- Joins the spinning bell of a drone motor to two ball bearings, and centres the propeller hub on top.
- Datum: the bell's top face, z = 0. The bell is 15 mm thick there, with a 16.989 mm bore for a press fit.
- Below it on the shaft: a 4 mm spacer, a 17 × 35 × 10 bearing, a 14 mm spacer and a second such bearing, which ends at z = −53. The inner rings are pressed on.
- A 3 mm retaining washer, held by an M8 × 14 screw, must clamp this whole stack from below.
- The propeller hub stands on the bell and has a recess underneath, 22.05 mm across and 3.5 mm deep.
- The bell pulls up with 590 N; the propeller tilts it with up to 50 N·m at each blade passage.
- Damp air. One to a motor, 1,200 a year.

The bell lifts, so the shaft needs a shoulder above it. A head 22 mm across does that, and also fills the hub's recess as its pilot. It is 3 mm high, which leaves 0.5 mm free, so the hub rests on the bell and not on the shaft.

Below the head the shaft is 17.005 mm, a light press in the bearings and 0.016 mm over the bell's bore. It ends at z = −52.8. The stack ends at −53, so the washer bears on the bearing ring and clamps everything up to the head. The M8 thread is 14 mm deep, for 11 mm of screw.

An 8 mm bore from the top, 32 mm deep, takes out 13 g. At the upper bearing 50 N·m on the bored section is 109 MPa.

It is turned from 303 stainless, which machines freely and needs no coating on its fits.

The part in build123d (millimetres):

```python
"""Motor shaft."""

import math
from build123d import *

MOTOR_TOP = 100
BEARING_BORE = 17
BEARING_Z = (47, 71)
SHAFT_HEAD = 22
SHAFT_HEAD_H = 3
SHAFT_BORE, SHAFT_BORE_DEEP = 8, 32
HIGH = (Align.CENTER, Align.CENTER, Align.MAX)
FLIP = Rot(180, 0, 0)
PITCH = {3: 0.5, 4: 0.7, 5: 0.8, 6: 1, 8: 1.25, 10: 1.5}


def hole(points, *steps, plane=Plane.XY, lead=0):
    """Holes down from the plane at each point; a step is (diameter, depth), and lead chamfers the mouth."""
    with Locations(*(plane.location * Pos(*p) for p in points)):
        for d, depth in steps:
            Cylinder(d / 2, depth, align=HIGH, mode=Mode.SUBTRACT)
        if lead:
            Cone(steps[0][0] / 2 - 0.2, steps[0][0] / 2 + lead, lead + 0.2, align=HIGH, mode=Mode.SUBTRACT)


def tapped(d, depth):
    return (d, depth), (round(d - PITCH[d], 1), depth + 2 * PITCH[d])


def revolved(profile, corners=(), radius=0):
    """A solid about z from (radius, z) corners, of which some may be rounded."""
    with BuildPart() as part:
        with BuildSketch(Plane.XZ) as section:
            Polygon(*profile, align=None)
            if corners:
                fillet([v for v in section.vertices() if any(math.dist((v.X, v.Y), p) < 0.01 for p in corners)], radius)
        revolve(axis=Axis.Z)
    return part.part


SHAFT_L, SHAFT_THREAD = MOTOR_TOP - BEARING_Z[0] - 0.2, 14
SHAFT_R = (BEARING_BORE + 0.005) / 2  # a k5 fit
SHAFT = [(0, -SHAFT_L), (SHAFT_R - 0.6, -SHAFT_L), (SHAFT_R, 1.5 - SHAFT_L), (SHAFT_R, 0), (SHAFT_HEAD / 2, 0), (SHAFT_HEAD / 2, SHAFT_HEAD_H - 0.5), (SHAFT_HEAD / 2 - 0.5, SHAFT_HEAD_H), (0, SHAFT_HEAD_H)]

with BuildPart() as part:
    add(revolved(SHAFT))
    hole([(0, 0)], *tapped(8, SHAFT_THREAD), plane=Plane(FLIP).offset(SHAFT_L))
    hole([(0, 0)], (SHAFT_BORE, SHAFT_BORE_DEEP), plane=Plane.XY.offset(SHAFT_HEAD_H))

result = part.part
```
